- Stands on a rover's deck and carries the arm of a hand-tilted floodlight.
- Deck: two M6 threads, 45 mm apart, on a line square to the lamp's direction. They are closed below, and nothing else may pierce the deck.
- Arm: its flat underside lies 44 mm above the deck. On the post's axis it has an M8 thread 20 mm deep, and 10.5 mm nearer the lamp a fixed 5 mm pin that stands 6 mm out.
- The lamp's heading must not depend on friction.
- Load: a 45 N push at the lamp's top edge, 233 mm above the deck, along the lamp's direction.
- Wet, hosed down after use.
- Two a year.

The push tips the post with 45 N × 233 mm = 10.5 N m. A foot 60 mm across puts its edge 30 mm from the line of the two deck screws, so each holds about 175 N, which is little for M6.

The post is turned from 6061-T6 bar: a 30 mm column on a 6 mm foot. The column leaves just enough room beside it for the heads of the M6 cap screws.

The arm's M8 screw goes in from below, before the post is set on the deck. A 14 mm pocket, 30 deep, hides its head and leaves 14 mm of metal to clamp, so an M8 x 30 reaches 16 mm into the arm. A reamed 5 mm hole, 7 deep, takes the pin and fixes the heading.

The part in OpenSCAD (millimetres):

```openscad
// Tall lamp post.

$fn = 96;
eps = 0.01;

SIDES = [-1, 1];  // the two deck screws, at -y and +y; x points to the lamp
CLEAR_6 = 6.6;  // clearance holes
CLEAR_8 = 9;
REAM_STOCK = 0.2;
REAM_SHORT = 0.5;
DECK_Z = 415;
ARM_FLAT = 13;
POST_D = 30;
POST_FOOT_D = 60;
POST_FOOT_H = 6;
POST_SCREW_R = 22.5;
POST_GRIP = 14;
POST_POCKET = 14;
DOWEL_D = 5;
DOWEL_L = 12;
DOWEL_SET = 6;
DOWEL_R = 10.5;
LAMP_Z = 472;
high = LAMP_Z - ARM_FLAT - DECK_Z;  // height above the deck


// A blind reamed hole down from the current place, and its drill a little deeper.
module ream(d, depth) {
    r = (d - REAM_STOCK) / 2;
    rotate_extrude()
        polygon([
            [0, eps], [0, -depth - REAM_SHORT - 0.6 * r],
            [r, -depth - REAM_SHORT], [r, -depth],
            [d / 2, -depth], [d / 2, eps]
        ]);
}

module post_skin() {
    rotate_extrude()
        polygon([
            [0, 0],
            [POST_FOOT_D / 2, 0],
            [POST_FOOT_D / 2, POST_FOOT_H - 0.5],
            [POST_FOOT_D / 2 - 0.5, POST_FOOT_H],
            [POST_D / 2 + 2, POST_FOOT_H],
            [POST_D / 2, POST_FOOT_H + 2],
            [POST_D / 2, high - 0.5],
            [POST_D / 2 - 0.5, high],
            [0, high]
        ]);
}

module post() {
    difference() {
        post_skin();

        // bolt hole, with its pocket open at the foot
        translate([0, 0, -eps])
            cylinder(d = CLEAR_8, h = high + 2 * eps);
        translate([0, 0, -eps])
            cylinder(d = POST_POCKET, h = high - POST_GRIP + eps);

        translate([DOWEL_R, 0, high])
            ream(DOWEL_D, DOWEL_L - DOWEL_SET + 1);

        for (s = SIDES)
            translate([0, s * POST_SCREW_R, -eps])
                cylinder(d = CLEAR_6, h = POST_FOOT_H + 2 * eps);
    }
}

post();
```
